A screw clip pulls a glass flask onto its ground cone, and later pushes it off. Between clip and flask we need a catch that swings behind the flask's rim by hand. It must stay shut while the clip is turned upside down, and hold the loosened flask.

The clip offers two 4 mm pins on one line, 15 mm to the side of the flask's axis. They stand 3.5 mm out of two flats that are 43 mm apart. The far face of the flask's rim lies 26.5 mm beyond the pins, along the axis. The rim is 39 mm across; the neck behind it is 33.2 mm, narrowing to 31.6 mm over the next 27 mm. Blown necks vary.

Tightening pulls with up to 50 N; the half-full flask weighs 7 N. Closing should take about 5 N. The catch turns with the flask at up to 280 rpm, above a hot bath and among solvent vapours. Yearly need: 3,000.

The catch has to carry a pull, yet stay shut without a separate lock. Two arms, about 4 mm thick, hang on the pins and carry a 4.2 mm plate with an open mouth. The mouth's radius of 17.6 mm clears the neck by 1 mm. The rim bears on the half of the mouth nearest the pins, in a shallow recess.

Two spring fingers in the mouth keep it shut. The neck runs up their 8 degree ramps, spreads each by about 0.8 mm, and they close behind it. Each pushes with an estimated 6 N, so closing takes 2 x 6 x tan(8 + 11 degrees) = 4 N, with 11 degrees for friction. They are 1.65 mm thick and bend over 17.3 mm: 1.5 x 1.65 x 0.8 / 17.3² = 0.7 % strain. Shut, they are unloaded and don't creep.

Injection moulding makes arms, plate and springs in one piece. PBT-GF30 is stiff enough for the pull and still allows that strain. The fingers' slots lie along the mould's pull; two slides form the pin holes.

The part in CadQuery (millimetres):

```python
"""Catch. The origin lies on the flask's axis, 64.5 mm before the pins; Z points along the axis, from the pins toward the flask's rim."""

from math import radians, tan
import cadquery as cq

CATCH_PIVOT = (-15, 64.5)
CLIP_FLAT = 21.5
RIM_S = 91
CATCH_ARMS, CATCH_FACE = (CLIP_FLAT + 0.3, CLIP_FLAT + 4.3), RIM_S - 0.7
MOUTH_R, FINGER_T, FINGER_TIP, FINGER_ROOT = 17.6, 1.6, (5.1, 15.6), (23, 18.2)  # two spring fingers in the catch's mouth

x, s = CATCH_PIVOT
(inner, outer), face = CATCH_ARMS, CATCH_FACE
(tip, throat), (root, wide) = FINGER_TIP, FINGER_ROOT

arm = (
    cq.Workplane("XZ")
    .workplane(offset=inner)
    .moveTo(x - 8, s)
    .threePointArc((x, s - 8), (x + 8, s))
    .lineTo(x + 8.6, face)
    .lineTo(x - 8.6, face)
    .close()
    .extrude(outer - inner)
)
pin_hole = cq.Workplane("XZ").center(x, s).circle(4.2 / 2).extrude(outer + 1)
recess = cq.Solid.makeCone(9 / 2, 9 / 2 - tan(radians(5)), 1, dir=cq.Vector(0, 0, -1))
recesses = (
    cq.Workplane("XZ")
    .workplane(offset=outer)
    .pushPoints([(x, s), (x, s + 17)])
    .eachpoint(lambda loc: recess.moved(loc), True)
)
arms = arm.cut(pin_hole).cut(recesses).mirror("XZ", union=True)

between_arms = (
    cq.Workplane("XY", origin=(-20, 0, s - 8))
    .rect(40, 2 * (inner + 0.35))
    .extrude(face - (s - 8), taper=0.55)
)
plate = (
    cq.Workplane("XY", origin=(0, 0, face))
    .placeSketch(cq.Sketch().rect(54, 2 * outer).vertices().fillet(3))
    .extrude(4.2, taper=2)
)

mouth = [
    (tip - 1, wide + 2 * FINGER_T),
    (root, wide + 2 * FINGER_T),
    (root, wide + FINGER_T),
    (tip, throat + FINGER_T),
    (tip, throat),
    (root, wide),
    (28, wide + 1),
]
mouth_wire = (
    cq.Workplane("XY")
    .moveTo(0, -MOUTH_R)
    .threePointArc((-MOUTH_R, 0), (0, MOUTH_R))
    .polyline(mouth + [(px, -py) for px, py in reversed(mouth)], includeCurrent=True)
    .close()
    .val()
)
tip_corners = cq.selectors.BoxSelector((tip - 0.1, -20, -1), (tip + 0.1, 20, 1))
root_corners = cq.selectors.BoxSelector(
    (root - 0.1, wide + 1, -1), (root + 0.1, wide + 4, 1)
) + cq.selectors.BoxSelector((root - 0.1, -wide - 4, -1), (root + 0.1, -wide - 1, 1))
slot_corners = cq.selectors.BoxSelector((tip - 1.1, -22, -1), (tip - 0.9, 22, 1))
mouth_profile = (
    cq.Sketch()
    .face(mouth_wire)
    .vertices(tip_corners)
    .fillet(0.7)
    .reset()
    .vertices(root_corners)
    .fillet(0.6)
    .reset()
    .vertices(slot_corners)
    .fillet(2)
    .reset()
)
# the flask's neck spreads the fingers, which close behind it
mouth_cut = (
    cq.Workplane("XY", origin=(0, 0, face + 4.2))
    .placeSketch(mouth_profile)
    .extrude(-4.2, taper=1)
)
# the flask's rim seats here, in line with the pins
rim_seat = cq.Workplane("XY", origin=(0, 0, face)).circle(40.8 / 2).extrude(RIM_S - face)

result = arms.cut(between_arms).union(plate).cut(mouth_cut).cut(rim_seat)
```
